Two cable trunks, 14 and 12 mm thick, and a 3 mm earth wire leave a robot's turret through a 32 mm hole in a flat pad. They must be led out square to the pad and then turned to run parallel to it, 108.3 mm above its face, where a free loop begins. A steel flange on the pad, 5 mm thick with a 35.4 mm hole, holds the guide; at its mouth a rubber clamp insert, 31 mm across and 16 mm long, grips the cables and holds the thick trunk 6.3 mm off centre, towards the inside of the turn. At its root a rubber bush covers the cut edge, with a rim 0.9 mm thick between the guide's end and the pad. No trunk may bend tighter than four times its diameter. The place is open to weld spatter, and we need 300 a year.

A bent tube does the whole job in one piece and shields the trunks from spatter. The flange and the insert suit 35 mm tube with a 2 mm wall, which has a 31 mm bore.

I bend it once, through 90°, at 70 mm on the centre line. The thick trunk runs 6.3 mm further in, at 63.7 mm, and its limit is 4 × 14 = 56 mm. The radius is twice the tube's diameter.

After the bend comes a straight end of 20 mm, so the 16 mm insert sits in round tube and not in the bend's oval. At the root the tube starts 1 mm above the pad, so its end can't hold the flange off its face and the bush's 0.9 mm rim has room.

S235 welds to the flange without trouble. Tube and flange are painted together afterwards.

The model, in CadQuery:

```python
"""Shoulder guide, drawn in its own frame: the pad's face is z = 0, the tube rises along +z and its mouth looks along +x."""

import cadquery as cq

GASKET_SET = 0.8
GUIDE_2 = (64, 150, 286, 46)  # x, y, z, heading: where a harness guide stands, on a pad that looks along +y; its mouth points along heading, in degrees from +x toward +z
GUIDE_D, GUIDE_WALL, GUIDE_BEND, GUIDE_RUN, GUIDE_SET = 35, 2, 70, 20, 1  # the tube; its straight end; how far it stands back in its flange
ARM_WINDOW_AT = (57, 238, 300)
ARM_COVER_THICK = 3
ARM_CLIP_Y = ARM_WINDOW_AT[1] + GASKET_SET + ARM_COVER_THICK
LOOP_Y = ARM_CLIP_Y + 16.5  # the plane of the loops
guide = GUIDE_2

rise = LOOP_Y - guide[1]
path = (
    cq.Workplane("XZ")
    .moveTo(0, GUIDE_SET)
    .lineTo(0, rise - GUIDE_BEND)
    .tangentArcPoint((GUIDE_BEND, rise), relative=False)
    .lineTo(GUIDE_BEND + GUIDE_RUN, rise)
)
tube = (
    cq.Workplane("XY")
    .workplane(offset=GUIDE_SET)
    .circle(GUIDE_D / 2)
    .circle(GUIDE_D / 2 - GUIDE_WALL)
    .sweep(path)
)

result = tube
```
